The battery of our survey aircraft slides fore and aft to balance the payload, and it needs a floor to slide on. Measure from the rear end of its bay, which is 240 mm long, and from the centre line.

The pack is 165 x 60 x 48 mm and weighs 0.88 kg. It may swell by 6 mm in height and must still come out. The floor rests on posts at 9 mm (5 mm to each side) and 231 mm (18 mm to each side), drilled for 2.5 mm wood screws with 5 mm countersunk heads. Two cross frames at 63 and 143 mm support it as well. The bay is 53 mm wide at this level, and the wing's joiner passes 57 mm above it.

Two 20 mm straps, at 88 and 155 mm, go round pack and floor. Manoeuvres reach 4 g. The air can be damp; 30 a year.

Height settles the thickness: 57 − 48 − 6 leaves 3 mm. Laser-cut plywood of 3 mm is light and stiff enough, and varnish protects it from damp.

The tray is 238 x 50 mm, which leaves about 1 mm at each end of the bay and 1.5 mm at each side. Four windows, 43 x 26 mm, take out weight and leave a rail 12 mm wide along each edge.

The longest free span is 88 mm, from the front frame to the front posts. At 4 g the pack presses with 0.88 x 9.81 x 4 = 35 N. Even with all of it in the middle of that span, the rails see 35 x 88 / 4 / 36 = 21 MPa.

Nothing may catch the pack as it slides. The countersinks are 6 mm wide for 5 mm heads, so the heads lie 0.5 mm below the surface. The screws stand in the solid ends, clear of the straps.

The part in build123d (millimetres):

```python
"""Battery tray. Its screws are sunk below its top, so that the battery slides over them without touching.

x runs forward, with the rear end of the bay at x = 417; y = 0 is the centre line, and z runs up from the top of the posts."""

from build123d import *

SLIDE = 0.3  # on the diameter of a printed or laser-cut bore: running play, or room for glue
PLY = 3
FLOOR_FROM = 418
FLOOR_TO = 656
FLOOR_WIDTH = 50
FLOOR_WINDOWS, FLOOR_WINDOW_WIDTH = ((436, 479), (489, 532), (542, 585), (595, 638)), 26
FLOOR_SCREWS = [(x, side * y) for x, y in ((FLOOR_FROM + 8, 5), (FLOOR_TO - 8, 18)) for side in (-1, 1)]  # at the bay's ends
SUNK_D = 2.5
SUNK_HEAD = 5
SUNK_BELOW = 0.5

with BuildPart() as tray:
    with BuildSketch():
        with Locations(((FLOOR_FROM + FLOOR_TO) / 2, 0)):
            RectangleRounded(FLOOR_TO - FLOOR_FROM, FLOOR_WIDTH, 6)
        for x0, x1 in FLOOR_WINDOWS:
            with Locations(((x0 + x1) / 2, 0)):
                RectangleRounded(x1 - x0, FLOOR_WINDOW_WIDTH, 10, mode=Mode.SUBTRACT)
    extrude(amount=PLY)
    with Locations(*[(x, y, PLY) for x, y in FLOOR_SCREWS]):
        CounterSinkHole((SUNK_D + SLIDE) / 2, SUNK_HEAD / 2 + SUNK_BELOW, counter_sink_angle=90)

result = tray.part
```
